This pinion drives the last axis of a robot's wrist. Measured along its axis from the front face of the gear that it drives (70 teeth, module 1.5, 20°, 12 mm wide, 67.5 mm away), the neighbours are: an NJ 203 roller bearing from 21 to 33 mm, a pressed spacer ring of 17 mm bore to 55, a 6203 ball bearing to 67 with a 1 mm circlip behind it, and a coupling of 15 mm bore from 72 to 132. The coupling has a keyway 5 mm wide, and the next shaft enters it as far as 102.5. The pinion goes in from the bearing side, through a Ø35 hole in the wall. It carries 11.4 N m at peak, at up to 515 rpm, in grease. The yearly need is 400.

The centre distance asks for 20 teeth, with a tip of Ø33, which just passes the Ø35 hole. A separate gear on a 17 mm shaft would leave little steel over a keyway, so teeth and shaft are one piece of 16MnCr5.

The tooth force is 11.4 / 0.015 = 760 N, or 810 N with its separating part. The teeth overhang the bearings, and at the middle of the roller bearing, 21 mm from mid-face, this bends the 17 mm journal at about 35 MPa.

Behind the teeth a Ø22 neck lies below their root of Ø26.25, so the hob runs out there, and its end is the roller bearing's shoulder. One journal, 0.012 mm over 17, takes both bearings and the spacer, and a groove at 67 mm takes the circlip. The stub is 0.03 mm over 15, for a shrunk coupling, with a key seat 25 mm long. It ends at 101.5 mm, 1 mm short of the next shaft. Bearing and coupling seats are ground after hardening.

The part in FreeCAD (millimetres):

```python
"""Twist pinion, about z, which rises toward the coupling. The front face of the gear that it drives lies at z = 171."""

import math
import FreeCAD as App
import Part
from FreeCAD import Vector

LEAD_IN = 0.5
SNUG, PRESS = 0.012, 0.03  # on a bearing's journal (k6); the interference of a press fit
CIRCLIPS = {17: (16.2, 1.1)}  # DIN 471, by shaft: groove
BEARINGS = {"6002": (15, 32, 9), "6203": (17, 40, 12)}  # bore, outside, width
KEY_WIDTH, KEY_HEIGHT, KEY_LENGTH, KEY_IN_SHAFT = 5, 5, 25, 3
SPUR_MODULE, PRESSURE_ANGLE, FACE_WIDTH = 1.5, 20, 12
SOLID_BACKLASH = 0.04  # off each tooth of a small solid gear
PINION_TEETH = 20
RING_GEARS = (134, 149, 171)
PINION_ROLLERS = 192
PINION_SEAT = 238
STUB = 243
COUPLING = (26, 60)


def polar(radius, angle, z):
    return Vector(radius * math.cos(math.radians(angle)), radius * math.sin(math.radians(angle)), z)


def steps(start, *runs):
    """Points (radius, z) of runs (diameter, end), one after the other from z = start."""
    points = []
    for d, end in runs:
        points += [(d / 2, start), (d / 2, end)]
        start = end
    return points


def turned(outside):
    """A solid round piece from its outside, with a lead-in on every square outside corner."""
    corners = [Vector(r, 0, z) for r, z in outside + [(0, outside[-1][1]), (0, outside[0][1])]]
    points = []
    for k, corner in enumerate(corners):
        a, b = corner - corners[k - 1], corners[(k + 1) % len(corners)] - corner
        broken = corner.x > 0 and a.cross(b).y < 0 and abs(a.dot(b)) < 1e-6 and min(a.Length, b.Length) > 3 * LEAD_IN + 0.1
        if broken:
            points += [corner - a * (LEAD_IN / a.Length), corner + b * (LEAD_IN / b.Length)]
        else:
            points.append(corner)
    section = Part.Face(Part.makePolygon(points + [points[0]]))
    return section.revolve(Vector(0, 0, 0), Vector(0, 0, 1), 360)


def tooth_half_angle(module, teeth, radius):
    """Half the angle that an involute tooth spans at that radius."""
    pitch_r, pressure = module * teeth / 2, math.radians(PRESSURE_ANGLE)
    roll = math.acos(min(pitch_r * math.cos(pressure) / radius, 1))
    return math.degrees((math.pi * module / 2 - SOLID_BACKLASH) / (2 * pitch_r) + math.tan(pressure) - pressure - math.tan(roll) + roll)


def tip_d(teeth):
    return SPUR_MODULE * (teeth + 2)


def spur_gaps(teeth, z):
    """All that lies outside the teeth of a spur gear that has a tooth on +x."""
    pitch_r = SPUR_MODULE * teeth / 2
    root, tip = pitch_r - 1.25 * SPUR_MODULE, pitch_r + 1.1 * SPUR_MODULE
    start = max(root, pitch_r * math.cos(math.radians(PRESSURE_ANGLE)))
    radii = (root, start, pitch_r, tip)
    halves = [tooth_half_angle(SPUR_MODULE, teeth, r) for r in radii]
    pitch = 360 / teeth
    edges = []
    for k in range(teeth):
        left = [polar(r, pitch * k + half, z) for r, half in zip(radii, halves)]
        right = [polar(r, pitch * (k + 1) - half, z) for r, half in zip(radii, halves)]
        following = polar(tip, pitch * (k + 1) + halves[-1], z)
        edges += [
            Part.Arc(left[3], left[2], left[1]).toShape(),
            Part.LineSegment(left[1], left[0]).toShape(),
            Part.LineSegment(left[0], right[0]).toShape(),
            Part.LineSegment(right[0], right[1]).toShape(),
            Part.Arc(right[1], right[2], right[3]).toShape(),
            Part.LineSegment(right[3], following).toShape(),
        ]
    gear = Part.Face(Part.Wire(edges)).extrude(Vector(0, 0, FACE_WIDTH))
    return Part.makeCylinder(tip + 1, FACE_WIDTH, Vector(0, 0, z)).cut(gear)


def key_seat(d, z):
    """The seat of a key on +x of a shaft, with its middle at z."""
    x, r = d / 2 - KEY_IN_SHAFT, KEY_WIDTH / 2
    low, high = z - KEY_LENGTH / 2 + r, z + KEY_LENGTH / 2 - r
    slot = Part.Wire([
        Part.LineSegment(Vector(x, r, low), Vector(x, r, high)).toShape(),
        Part.Arc(Vector(x, r, high), Vector(x, 0, high + r), Vector(x, -r, high)).toShape(),
        Part.LineSegment(Vector(x, -r, high), Vector(x, -r, low)).toShape(),
        Part.Arc(Vector(x, -r, low), Vector(x, 0, low - r), Vector(x, r, low)).toShape(),
    ])
    return Part.Face(slot).extrude(Vector(KEY_HEIGHT, 0, 0))


SHAFT_START = STUB + COUPLING[1] / 2 + LEAD_IN
STUB_D, JOURNAL_D = BEARINGS["6002"][0], BEARINGS["6203"][0]

first = RING_GEARS[2]
groove, groove_width = CIRCLIPS[JOURNAL_D]
part = turned(steps(
    first,
    (tip_d(PINION_TEETH), first + FACE_WIDTH),
    (22, PINION_ROLLERS),
    (JOURNAL_D + SNUG, PINION_SEAT),
    (groove, PINION_SEAT + groove_width),
    (JOURNAL_D + SNUG, STUB),
    (STUB_D + PRESS, SHAFT_START - 1),
))
# The seam of the round faces lies in a gap between teeth, away from the key
part = part.rotated(Vector(0, 0, 0), Vector(0, 0, 1), 180 - 180 / PINION_TEETH)
part = part.cut(spur_gaps(PINION_TEETH, first))
part = part.cut(key_seat(STUB_D, STUB + COUPLING[1] / 4))

result = part
Part.show(result)
```
